- Closes one side of a gear case and holds the bearing at the blind end of the output shaft.
- Datum: flange seat z = 0, z outward, on the shaft axis.
- Bearing cup: 62 mm outside, 14 long, back at z = 1, radius 24.7 inside at the back. A puller must be able to draw it.
- The shaft's end reaches z = 1.
- Case: bore 92 H7, round face 124 mm across, four 5/16-18 screws 19 mm long on a 107 mm circle, on the centre lines. Shims of 0.46 mm lie between; at least 11 mm of thread must engage.
- The bore sets the gear's distance from its worm, so play must be minimal.
- Loads: 2.7 kN radial, 2.5 kN outward thrust.
- Outside, a flat for a 59 × 59 mm warning label with corners of 4 mm radius, 80.1 mm across them.
- Oil inside, dust outside; 1,000 a year.

This is a lid that must also locate a bearing closely. I sand cast it in grey iron and turn spigot, flange and cup seat in one chucking, so the cup stays true to the case bore.

The spigot is 91.99 mm across, 0.01 under the bore, and only 6 mm long, since it locates and does not guide. Inside it a 76 mm hub runs on to z = -13.5 to support the whole cup, with 6 to 7 mm of wall.

The cup's back rests on a shoulder with a 55 mm bore. That leaves 2.8 mm of the back exposed, and the recess goes 3 mm deeper, to z = 4, so a puller's claws can get behind it. The same recess clears the shaft end by 3 mm.

The flange is 6.5 mm thick, which lets the screws reach 12.1 mm into the case. A raised disc, 83 mm across its top, makes the closed centre 5.5 mm thick and gives the label its flat.

The part in CadQuery (millimetres):

```python
"""Blind gear carrier."""

import cadquery as cq

GEAR_BORE = 92
SMALL_BLEND = 2
GEAR_BEARING = dict(od=62, cup=14)
SCREW_HOLE, SCREWS = 8.5, 4
CUP_GRIP = 0.02
GEAR_CARRIER = dict(d=124, flange=6.5, circle=107, start=0,
                    bore=GEAR_BORE, play=0.01, spigot=6, hub=76, cup_z=1, shoulder=55, floor=4, bearing=GEAR_BEARING)
LABEL_BOSS = (87, 83, 3)

size = GEAR_CARRIER
boss = LABEL_BOSS

rim, spigot, cup = size["d"] / 2, (size["bore"] - size["play"]) / 2, (size["bearing"]["od"] - CUP_GRIP) / 2
seat, shoulder, flange = size["cup_z"], size["shoulder"] / 2, size["flange"]
mouth, top = seat - size["bearing"]["cup"] - 0.5, flange + boss[2]
floor = size["floor"]  # leaves room for a puller's claws behind the cup

inner = [
    (size["hub"] / 2 - 1, mouth),
    (size["hub"] / 2, -size["spigot"]),
    (spigot - 0.8, -size["spigot"]),
    (spigot, 0.8 - size["spigot"]),
    (spigot, 0),
    (rim, 0),
]
outer = [(rim, flange), (boss[0] / 2, flange), (boss[1] / 2, top), (0, top)]
bore = [
    (0, floor),
    (shoulder - 0.5, floor),
    (shoulder, seat),
    (cup, seat),
    (cup, mouth + 0.5),
    (cup + 0.5, mouth),
]


def circle_at(r, z):
    """A test for the round edge of radius r at height z."""
    return lambda e: e.geomType() == "CIRCLE" and abs(e.radius() - r) < 1e-3 and abs(e.Center().z - z) < 1e-3


cover = (
    cq.Workplane("XZ")
    .polyline(inner + outer + bore)
    .close()
    .revolve(360, (0, 0, 0), (0, 1, 0))
)
cover = cover.edges().filter(circle_at(boss[1] / 2, top)).fillet(1.5)
cover = cover.edges().filter(circle_at(boss[0] / 2, flange)).fillet(1.5)
cover = cover.edges().filter(circle_at(rim, flange)).fillet(1)
cover = cover.edges().filter(circle_at(shoulder - 0.5, floor)).fillet(SMALL_BLEND)

screw_holes = (
    cq.Workplane("XY", origin=(0, 0, mouth))
    .polarArray(size["circle"] / 2, size["start"], 360, SCREWS)
    .circle(SCREW_HOLE / 2)
    .extrude(top - mouth)
)

result = cover.cut(screw_holes)
```
